The frame of a small racing truck is two upright plates, each 3 mm thick. This part holds them apart and gives the screws on both sides something to pull on.

Requirements:
- Inner faces of the plates 78 mm apart
- An M3 screw enters each end on the centre line
- At the truck's ends the screws reach 7 mm in
- At the lower link pivots they reach 10 mm in, and the link pulls about 80 N fore and aft, 6.5 mm beyond the spacer's end
- At each end of the truck two spacers lie side by side, 7 mm between centres
- One part for all six places
- Outdoor use, with mud and grit
- 60 a year

The 7 mm pitch sets the diameter. A 6 mm bar leaves 1 mm between neighbours and still has 1.5 mm of wall round an M3 thread. It is also a stock size, so the outside needs no turning.

I use 6061-T6 aluminium bar, faced to 78 mm and tapped at both ends in the lathe. The faced length sets the frame's width, so both faces must be square.

The threads are 11 mm deep, for the longest screw's 10 mm, and the tap drill goes 1.5 mm further. Using that depth everywhere gives one part for all six places. The ends have a 0.3 mm chamfer, so that no burr holds the plates off.

The model, in FreeCAD:

```python
"""Cross spacer."""

import FreeCAD as App
import Part
from FreeCAD import Vector

PLATE_Y = 39
SPACER_D, SPACER_THREAD = 6, 11
PITCH = {2: 0.4, 3: 0.5, 4: 0.7}
Z = Vector(0, 0, 1)


def hole(d, depth, mouth, out=Z):
    return Part.makeCylinder(d / 2, depth, mouth, out * -1)


def tapped(d, depth, mouth, out=Z):
    """A blind thread, with its tap drill three pitches deeper."""
    thread = hole(d, depth, mouth, out)
    drill = hole(d - PITCH[d], depth + 3 * PITCH[d], mouth, out)
    return thread.fuse(drill)


spacer = Part.makeCylinder(SPACER_D / 2, 2 * PLATE_Y, Vector(0, 0, -PLATE_Y))
rims = [e for e in spacer.Edges if isinstance(e.Curve, Part.Circle)]
spacer = spacer.makeChamfer(0.3, rims)
for side in (-1, 1):
    spacer = spacer.cut(tapped(3, SPACER_THREAD, Vector(0, 0, side * PLATE_Y), Z * side))

result = spacer.removeSplitter()
Part.show(result)
```
